This is the bottom of a sealed, oil-filled transformer tank; 500 a year. Datum: centre of its underside, x lengthwise, z up.

- Side walls, 1,246 long, lap its outside at y = ±251, from z = 131 up, by about 18.
- Flat plates close it at x = ±623.
- It stands on four upright plates, 8 thick, at x = ±296 and ±404, cut to suit its outline.
- Inside stands a frame 278 wide, from z = 9 to 161. Above z = 200 the contents are nearly 400 wide.
- Four rubber pads, 60 x 32, at x = ±296, y = ±122, need a flat floor and bring up to 11 kN together. Two 30 mm pins are welded on at x = ±505.
- Pressure: 30 kPa in a fault, plus 1.02 m of oil.
- Hold as little oil as possible. Outdoors, -25 to 40 °C.

The contents are narrow below and wide above, so the section follows them: 300 wide at the floor, then shoulders out to 502 at the lips. That leaves 7 mm beside the frame and saves about 25 litres against a straight box.

One constant section suits a laser-cut blank of S235 and six bends on the brake, folded from the lips inward. There is no seam along the bottom to leak. The inside radius of 5 leaves the floor flat to y = 141, past the pads' edge at 138. The shoulders fall 14 mm toward the middle, so oil drains off them.

Thickness comes from the floor. Fault pressure and oil head make 39 kPa. Across 300 mm with hinged edges, 0.75 x 0.039 x 300² / 4² = 165 MPa, against 235 yield. At 3 mm it would be 292. The lips rise to z = 149, which gives the walls their 18 mm lap.

The part in CadQuery (millimetres):

```python
"""Trough."""

import cadquery as cq

TANK_X, TANK_Y = 623, 251  # half its length, and half its width over the lips
TROUGH_Y = 150
TROUGH_Z = 66
TROUGH_T = 4
TROUGH_R = 5
SHOULDER_Z = 160
LIP_Z = 174
LIP_TOP = 215
TROUGH_HALF = [(TROUGH_Y, 0), (TROUGH_Y, SHOULDER_Z - TROUGH_Z), (TANK_Y, LIP_Z - TROUGH_Z), (TANK_Y, LIP_TOP - TROUGH_Z)]
TROUGH_FOLD = [(-y, z) for y, z in TROUGH_HALF[::-1]] + TROUGH_HALF


def outline(corners):
    points = [corner[:2] for corner in corners]
    sketch = cq.Sketch().polygon(points + points[:1])
    for u, v, *radius in corners:
        if radius:
            sketch.reset().vertices(cq.selectors.NearestToPointSelector((u, v, 0))).fillet(radius[0])
    return sketch.reset()


def folded(path, thickness, radius):
    """The section of a sheet that lies to the left of path, bent to this inside radius."""
    ways = [(cq.Vector(*b) - cq.Vector(*a)).normalized() for a, b in zip(path, path[1:])]
    near, far = [], []
    for point, before, after in zip(path, ways[:1] + ways, ways + ways[-1:]):
        left = cq.Vector(0, 0, 1).cross(before + after)
        across = cq.Vector(*point) + left * (thickness / (1 + before.dot(after)))
        turn = before.cross(after).z
        bent = abs(turn) > 1e-6
        near.append((*point, *[radius + thickness * (turn > 0)] * bent))
        far.append((across.x, across.y, *[radius + thickness * (turn < 0)] * bent))
    return outline(near + far[::-1])


trough = (
    cq.Workplane("YZ")
    .placeSketch(folded(TROUGH_FOLD, TROUGH_T, TROUGH_R))
    .extrude(TANK_X, both=True)
)

result = trough
```
